Turn a piston's stroke into the travel of two jaws, both ways, in an air gripper. Heights are from the rod's lower end, gripper open; to close, rod and piston move 16.6 mm down and each jaw 13 mm inward.
- Rod: runs in a 14 mm bush from 12.7 to 32.7, with an O-ring seal below it.
- Piston: takes the rod in a 14 mm bore from 2 to 7, over a pocket with flats 12 mm apart. It is oval and must not turn. An M6 x 25 screw holds it, head 3.5 mm below the rod.
- Jaws: slots lean 38° from the rod. Each has two ledges, 3.8 mm thick and 8.4 mm apart, with 1 mm root radii; behind them is a space 17.4 mm wide and 5 mm deep. The ledges' inner faces are 14.25 mm from the axis at height 49.8.
- Assembly: from above, between lips 41.6 mm apart.
- Room: lid at 63.3; when closed, a well 41.2 x 19 mm with its floor at 32.9.

Thrust 2.5 kN, stopping blow 4.5 kN a jaw, greased. 1,500 a year.

Rod and head are one piece, so no joint lies between piston and ramps. The steel is 16MnCr5: rod turned, head milled, then case hardened, with rod, flats and ramps ground.

The head is a roof, 40 x 17 x 13 mm. It passes the 41.6 mm between the lips. Each side has a wing on a 7.4 mm web; the wing's outer face pushes its jaw open and its inner face pulls on the ledges to close it. There is 0.03 mm of play at each ramp. The wings' 0.8 mm chamfers clear the radii at the ledge roots.

At its weakest section, the drilled lower end, the rod carries 2,500 / 95 = 26 MPa from the thrust. When the jaws stop at full opening, their ledges pull on the wings and so on the rod, with up to 2 x 4,500 x tan 38° = 7,000 N; even on that section this is 7,000 / 95 = 74 MPa. So the bush sets its size, not strength. A 0.5 mm radius eases its shoulder. At the lower end two flats, 11.94 mm apart, clock the piston, and a taper opens the seal in assembly. The thread starts 9 mm up, so that the M6 screw has 12.5 mm to stretch and keeps its preload. The jaws' pull of 7,000 N passes through this screw to the piston, so the preload must be higher: with a screw of class 10.9, 10 N m gives about 10 / (0.18 x 0.006) = 9,300 N.

The part in CadQuery (millimetres):

```python
"""Wedge hook. Z points up the rod; Z = 0 lies 27.5 mm below the rod's lower end, from which the brief takes its heights."""

from math import cos, radians, sin, tan
import cadquery as cq

SIDES = (-1, 1)
LEAD = 0.3  # chamfer at the rod's lower end
DRILL_POINT = 140
JAW_STEP_Z = 90.3
RAMP_ANGLE = radians(38)
HEAD_LENGTH, HEAD_WIDTH, HEAD_HEIGHT, HEAD_LEAD = 40, 17, 13, 0.8
HEAD_Z = JAW_STEP_Z - HEAD_HEIGHT
HUB_X, WEB, WEB_FILLET, LEDGE, WING = 14, 7.4, 0.5, 4, 5
RAMP_PLAY = 0.03
ACROSS_RAMP = cq.Plane(
    origin=(HUB_X, 0, HEAD_Z),
    xDir=(cos(RAMP_ANGLE), 0, sin(RAMP_ANGLE)),
    normal=(-sin(RAMP_ANGLE), 0, cos(RAMP_ANGLE)),
)
ROD_D, ROD_PLAY, ROD_END_Z, ROD_LEAD, ROD_FILLET = 14, 0.03, 27.5, 1.2, 0.5  # 14 f7
TANG_D, TANG_FLATS, TANG_PLAY, TANG_LENGTH = 12.9, 12, 0.06, 2.2  # two ground flats on the rod's end clock the oval piston
PISTON_SCREW_D, PISTON_SCREW_PITCH = 6, 1
PISTON_SCREW_LENGTH, PISTON_SCREW_HOLE, RELIEF_LEAD = 25, 6.4, 0.1
PISTON_SCREW_GRIP = 12.5  # the rod's thread starts so far under the head: the screw stretches over two diameters and keeps its preload
CUP_Z = 24

# Head, with its ends sloped like the ramps
end_x = HEAD_LENGTH / 2
wing_x = HUB_X + (LEDGE + WING - RAMP_PLAY) / cos(RAMP_ANGLE)  # the wing's outer face at the height of HEAD_Z
wing_z = HEAD_Z + (wing_x - end_x) / tan(RAMP_ANGLE)
top_x = wing_x - HEAD_HEIGHT * tan(RAMP_ANGLE)
head = (
    cq.Workplane("XZ", origin=(0, HEAD_WIDTH / 2, 0))
    .polyline([(-end_x, HEAD_Z), (end_x, HEAD_Z), (end_x, wing_z), (top_x, JAW_STEP_Z), (-top_x, JAW_STEP_Z), (-end_x, wing_z)])
    .close()
    .extrude(HEAD_WIDTH)
    .faces("<Y or >Y")
    .edges()
    .chamfer(HEAD_LEAD)
)

# The jaws' ledges run in two grooves on each side; the wing's chamfers clear their roots
grooves = (
    cq.Workplane(ACROSS_RAMP)
    .workplane(offset=-HEAD_LENGTH)
    .pushPoints([((LEDGE + RAMP_PLAY) / 2, s * HEAD_WIDTH / 2) for s in SIDES])
    .rect(LEDGE + RAMP_PLAY, HEAD_WIDTH - WEB)
    .extrude(2 * HEAD_LENGTH)
    .edges(cq.selectors.ParallelDirSelector(ACROSS_RAMP.zDir))
    .fillet(WEB_FILLET)
)
wing_chamfers = (
    cq.Workplane(ACROSS_RAMP)
    .workplane(offset=-HEAD_LENGTH)
    .pushPoints([(LEDGE + RAMP_PLAY, s * HEAD_WIDTH / 2) for s in SIDES])
    .polygon(4, 2 * HEAD_LEAD)
    .extrude(2 * HEAD_LENGTH)
)
grooves = grooves.union(wing_chamfers)
head = head.cut(grooves).cut(grooves.mirror("YZ"))

# Rod, with a taper that opens its seal, and the tang
rod, tang, shoulder = (ROD_D - ROD_PLAY) / 2, TANG_D / 2, ROD_END_Z + TANG_LENGTH
hook = head.union(
    cq.Workplane("XZ")
    .polyline([(0, ROD_END_Z), (tang - LEAD, ROD_END_Z), (tang, ROD_END_Z + LEAD), (tang, shoulder), (rod, shoulder + ROD_LEAD),
               (rod, HEAD_Z), (0, HEAD_Z)])
    .close()
    .revolve(360, (0, 0, 0), (0, 1, 0))
)
hook = hook.edges("%CIRCLE").edges(cq.selectors.NearestToPointSelector((0, 0, HEAD_Z))).fillet(ROD_FILLET)
flats = (
    cq.Workplane("XY", origin=(0, 0, ROD_END_Z))
    .pushPoints([(0, s * (TANG_FLATS - TANG_PLAY + ROD_D) / 2) for s in SIDES])
    .rect(ROD_D, ROD_D)
    .extrude(TANG_LENGTH)
)
hook = hook.cut(flats)

# The piston screw's relief, thread and core hole
relief, thread = PISTON_SCREW_HOLE / 2, PISTON_SCREW_D / 2
core = (PISTON_SCREW_D - PISTON_SCREW_PITCH) / 2
relief_z = CUP_Z + PISTON_SCREW_GRIP
thread_z = CUP_Z + PISTON_SCREW_LENGTH + 2
core_z = thread_z + 2 * PISTON_SCREW_PITCH
point = tan(radians(DRILL_POINT / 2))
bore = (
    cq.Workplane("XZ")
    .polyline([
        (0, ROD_END_Z),
        (relief + RELIEF_LEAD, ROD_END_Z),
        (relief, ROD_END_Z + RELIEF_LEAD),
        (relief, relief_z),
        (thread, relief_z + (relief - thread) / point),
        (thread, thread_z),
        (core, thread_z),
        (core, core_z),
        (0, core_z + core / point),
    ])
    .close()
    .revolve(360, (0, 0, 0), (0, 1, 0))
)

result = hook.cut(bore)
```
